- Job: hold the front emergency stop button of a service robot behind a loose plastic skirt, so that the skirt takes none of the push.
- Datum: the top of the 4 mm steel floor plate, at its front edge.
- Button: 22 mm type to IEC 60947-5-1, hole 22.3 mm. Centre 74 mm up, seat 8 mm behind the edge, facing level forward. Its body reaches 36 mm back, and its nut is 27 mm across flats.
- The skirt's inner face is 2 mm ahead of the seat at button height and leans back as it rises. Its flat top is 112 mm up.
- Screws can only be driven from under the plate.
- Load: a hard slap, 150 N straight on the button.
- 50 a year, indoors.

The slap decides this bracket. An angle in 3 mm 5052-H32, laser cut and bent once, stands on the floor plate with its foot pointing inward, away from the skirt. The button sits about 72 mm above the foot, so 150 N gives 11 N m. Of the 90 mm width, 79 remain beside the foot's two holes, which makes 92 MPa, about half the sheet's yield. A strip only as wide as the nut needs, say 34 mm, would be above 200 MPa even without holes, and bend for good.

The foot is 26 mm deep. Two 5.4 mm holes, 60 mm apart and 17 mm behind the face, take M4 clinch nuts, so screws come up from below and nobody has to hold a nut. The slap tips the bracket over the foot's rear edge, 9 mm behind the screws, and pulls each with about 620 N. The face ends 91 mm up, under the skirt's top.

The part in CadQuery (millimetres):

```python
"""Button bracket. It stands on the floor plate's top at z = 0; the button's seat is y = 0, 8 mm behind the plate's front edge, and looks toward +y.

SENSOR_Z, BOTTOM_Z, FLOOR_Z and BRACKET_TOP are heights above the ground that the robot drives on; the plate's top is 40 mm above it.
"""

import cadquery as cq

SENSOR_Z = 114
BUTTON_HOLE = 22.3
BOTTOM_Z = 36
BOTTOM_T = 4
FLOOR_Z = BOTTOM_Z + BOTTOM_T
ANGLE_T, ANGLE_R, ANGLE_FOOT, ANGLE_SCREW, CLINCH_D = 3, 4, 26, 17, 5.4  # sheet, inner bend radius, depth of the foot, screws behind the face, holes for the clinch nuts
BRACKET_TOP = 131
BUTTON_BRACKET = (90, (-30, 30))


def foot_holes(bracket):
    return [(x, -ANGLE_SCREW) for x in bracket[1]]


def angle_section(top):
    height = top - FLOOR_Z
    return [
        (-ANGLE_FOOT, 0),
        (0, 0),
        (0, height),
        (-ANGLE_T, height),
        (-ANGLE_T, ANGLE_T),
        (-ANGLE_FOOT, ANGLE_T),
    ]


bracket = BUTTON_BRACKET
top = BRACKET_TOP

angle = (
    cq.Workplane("YZ")
    .polyline(angle_section(top))
    .close()
    .extrude(bracket[0] / 2, both=True)
    .edges(cq.selectors.NearestToPointSelector((0, -ANGLE_T, ANGLE_T)))
    .fillet(ANGLE_R)
    .edges(">Y and <Z")
    .fillet(ANGLE_R + ANGLE_T)
)

angle = (
    angle.copyWorkplane(cq.Workplane("XZ"))
    .moveTo(0, SENSOR_Z - FLOOR_Z)
    .circle(BUTTON_HOLE / 2)
    .cutBlind(ANGLE_T)
)

angle = (
    angle.copyWorkplane(cq.Workplane("XY"))
    .pushPoints(foot_holes(bracket))
    .circle(CLINCH_D / 2)
    .cutBlind(ANGLE_T)
)

result = angle
```
